Two leg joints turn side by side between a bracket's upright walls; design one wall. Measure from its inner face and the middle of its foot, which stands on a floor plate 150 mm wide. Two 17 x 40 x 13.25 mm taper roller bearings lie 48 mm either side of the middle and 45 mm up, their cups' backs 6 mm out from the inner face, each with a 22 x 34 x 5 mm shaft seal on its inner side. A 48 mm square cap with a 3 mm spigot closes each bearing from outside, with M5 screws on a 38 mm square. A ground rib, 11.92 mm thick and 52 mm high, enters the inner face by 2 mm on the middle line, with M6 threads 18 and 38 mm up. The floor has M8 threads 17 mm either side of the middle, 12 mm out. A crash puts 14 kN on a bearing. We need 720 a year, for indoor use.

The wall has to hold two bearings in line with those opposite, so the bores and the rib's groove matter most. It is milled from S235 flat bar, 150 x 70 x 24 mm. The thickness adds up from 6 mm for the seal, 13.25 mm of bearing, the cap's 3 mm spigot and 1.75 mm to spare.

Each cup is pressed into a 39.96 mm seat against a 6 mm lip. The lip's 34 mm bore holds the seal, and also lets a drift reach the cup's back to drive it out.

The 12 mm groove gives the rib 0.08 mm of play, so the rib sets the wall's place. Two M8 screws run down through the wall from its top edge and pull it onto the floor. Their counterbores are 19 mm deep, leaving a 51 mm grip. The M6 heads also lie below the outer face. The top corners are chamfered by 5 mm.

The part in CadQuery (millimetres):

```python
"""Cheek. It lies on its inner face, with its foot along x."""

import cadquery as cq

PITCH = {3: 0.5, 4: 0.7, 5: 0.8, 6: 1.0, 8: 1.25, 10: 1.5, 16: 2.0}
CLEAR = {3: 3.4, 4: 4.5, 5: 5.5, 6: 6.6, 8: 9.0, 10: 11.0}
TAP_DRILL = {3: 2.5, 4: 3.3, 5: 4.2, 6: 5.0, 8: 6.8, 10: 8.5, 16: 14.0}
COUNTERBORE = {4: 8.0, 5: 9.0, 6: 11.0, 8: 14.0}
SINK = 0.5  # a head lies this far under the face
LEAD_IN = 0.5
BRACKET_W = 150
BRACKET_H = 80
AXIS_H = 55
PAIR = 96
FLOOR_T, REBATE = 12, 2  # rebates and grooves
CHEEK_T, CHEEK_CHAMFER = 24, 5
CHEEK_FOOT = FLOOR_T - REBATE
CHEEK_H, CHEEK_AXIS = BRACKET_H - CHEEK_FOOT, AXIS_H - CHEEK_FOOT
CHEEK_SCREW_X, CHEEK_GRIP = 17, 51
GROOVE_W = 12
GROOVE_R = 4.5
RIB_H = 52
RIB_SCREWS = (18, 38)
TAPER_OD = 40
TAPER_SEAT = TAPER_OD - 0.04  # P7: the cups are pressed in
CHEEK_LIP = 6
JOINT_SEAL_OD = 34
CAP_PITCH = 38
CAP_TAP = 12


def square(pitch, y=0):
    """Four places on a square."""
    return [(a * pitch / 2, y + b * pitch / 2) for b in (1, -1) for a in (1, -1)]


def drill_depth(m, depth):
    """How far the tap drill goes for a blind thread."""
    return depth + 3 * PITCH[m]


CHEEK_OUTLINE = [
    (-BRACKET_W / 2, 0),
    (BRACKET_W / 2, 0),
    (BRACKET_W / 2, CHEEK_H - CHEEK_CHAMFER),
    (BRACKET_W / 2 - CHEEK_CHAMFER, CHEEK_H),
    (CHEEK_CHAMFER - BRACKET_W / 2, CHEEK_H),
    (-BRACKET_W / 2, CHEEK_H - CHEEK_CHAMFER),
]
CHEEK_BORES = [(side * PAIR / 2, CHEEK_AXIS) for side in (1, -1)]
CAP_SCREWS = [(x + u, y + v) for x, y in CHEEK_BORES for u, v in square(CAP_PITCH)]
RIB_PLACES = [(0, y) for y in RIB_SCREWS]
GROOVE_TOP = RIB_H + GROOVE_R

cheek = cq.Workplane("XY").polyline(CHEEK_OUTLINE).close().extrude(CHEEK_T)

# outer face: bearing seats, cap threads and rib screws
cheek = (
    cheek.faces(">Z")
    .workplane(origin=(0, 0, CHEEK_T))
    .pushPoints(CHEEK_BORES)
    .cskHole(TAPER_SEAT, TAPER_SEAT + 2 * LEAD_IN, 90, CHEEK_T - CHEEK_LIP)
    .pushPoints(CAP_SCREWS)
    .hole(5, CAP_TAP)
    .pushPoints(CAP_SCREWS)
    .hole(TAP_DRILL[5], drill_depth(5, CAP_TAP))
    .pushPoints(RIB_PLACES)
    .cboreHole(CLEAR[6], COUNTERBORE[6], 6 + SINK)
    .pushPoints(RIB_PLACES)
    .cskHole(COUNTERBORE[6], COUNTERBORE[6] + 2 * LEAD_IN, 90, LEAD_IN)
)

# inner face: seal bores
cheek = (
    cheek.faces("<Z")
    .workplane(origin=(0, CHEEK_AXIS, 0))
    .rarray(PAIR, 1, 2, 1)
    .cskHole(JOINT_SEAL_OD, JOINT_SEAL_OD + 2 * LEAD_IN, 90, CHEEK_LIP)
)

# top edge: long screws down through the foot
cheek = (
    cheek.faces(">Y")
    .workplane(origin=(0, CHEEK_H, CHEEK_T / 2))
    .rarray(2 * CHEEK_SCREW_X, 1, 2, 1)
    .cboreHole(CLEAR[8], COUNTERBORE[8], CHEEK_H - CHEEK_GRIP)
    .rarray(2 * CHEEK_SCREW_X, 1, 2, 1)
    .cskHole(COUNTERBORE[8], COUNTERBORE[8] + 2 * LEAD_IN, 90, LEAD_IN)
)

# groove for the rib
groove = (
    cq.Workplane("XY")
    .box(GROOVE_W, 2 * GROOVE_TOP, REBATE, centered=(True, True, False))
    .edges("|Z")
    .fillet(GROOVE_R)
)

result = cheek.cut(groove)
```
